Keep room air off the sides of a temperature plate, so that less dew forms on them when it runs cold.
- Plate: 90 × 60 mm with 3 mm corner radii, 0 to 100 °C, 150 °C in a fault. Datum: its centre, front at −y.
- Below: a seal of closed-cell silicone foam, 96.4 × 66.4 mm with 6.2 mm corners, whose free top is 6.35 mm above the heat sink. This part stands on its rim.
- Above: a cover with its underside 13 mm over the heat sink.
- Front side: a thermal cut-out, a probe and an earth screw are fitted between x −24 and x 33 and must stay reachable.
- Around: walls 112 × 76 mm apart. On the right a circuit board reaches in to x 48.5, between y −24 and y 24, 8 to 9.6 mm over the heat sink; it shakes with the stack.
- The stack shakes on a 3 mm circle at 1,500 rpm, so nothing may work loose.

Quantity: 2,000 a year.

The space between the lower seal and the cover is 13 − 6.35 = 6.65 mm high. A standard 6.35 mm sheet of closed-cell silicone foam fits it with 0.3 mm to spare and stands 200 °C, so no special thickness is needed. Its adhesive underside fixes it to the seal. This must be a silicone adhesive, as acrylic ones hardly stick to silicone foam.

The inside follows the plate exactly, 90 × 60 mm, and the outside follows the seal below, which leaves a strip 3.2 mm wide. It ends at x 48.2, 0.3 mm short of the circuit board; should the soft foam touch the board, that does no harm, as both shake together. A laser cuts this without squashing it.

At the front the strip is left out from x −25 to x 35, for the cut-out, probe and earth screw. That makes the collar an open loop, which can also be slipped round the plate after the plate is clamped. The price is 60 mm of bare edge where some dew can still form.

CAD program (FreeCAD, mm):

```python
"""Foam collar. Keeps room air off the plate's sides; it is open at the cut-out, the probe and the earth screw.

z = 0 is its underside, 6.35 mm above the heat sink.
"""

import FreeCAD as App
import Part
from FreeCAD import Vector

PLATE = (90, 60)
PLATE_R = 3
FOAM = (96.4, 66.4)
FOAM_R = 6.2
FOAM_T = 6.35
COLLAR_ENDS = (-25, 35)


def slab(size, r, z0, z1):
    """A rounded rectangle from z0 to z1."""
    length, width = size
    box = Part.makeBox(length, width, z1 - z0, Vector(-length / 2, -width / 2, z0))
    corners = [e for e in box.Edges if e.BoundBox.ZLength > (z1 - z0) / 2]
    return box.makeFillet(r, corners)


left, right = COLLAR_ENDS
collar = slab(FOAM, FOAM_R, 0, FOAM_T)
collar = collar.cut(slab(PLATE, PLATE_R, 0, FOAM_T))
collar = collar.cut(Part.makeBox(right - left, 10, FOAM_T, Vector(left, -PLATE[1] / 2 - 5, 0)))

result = collar.removeSplitter()
Part.show(result)
```
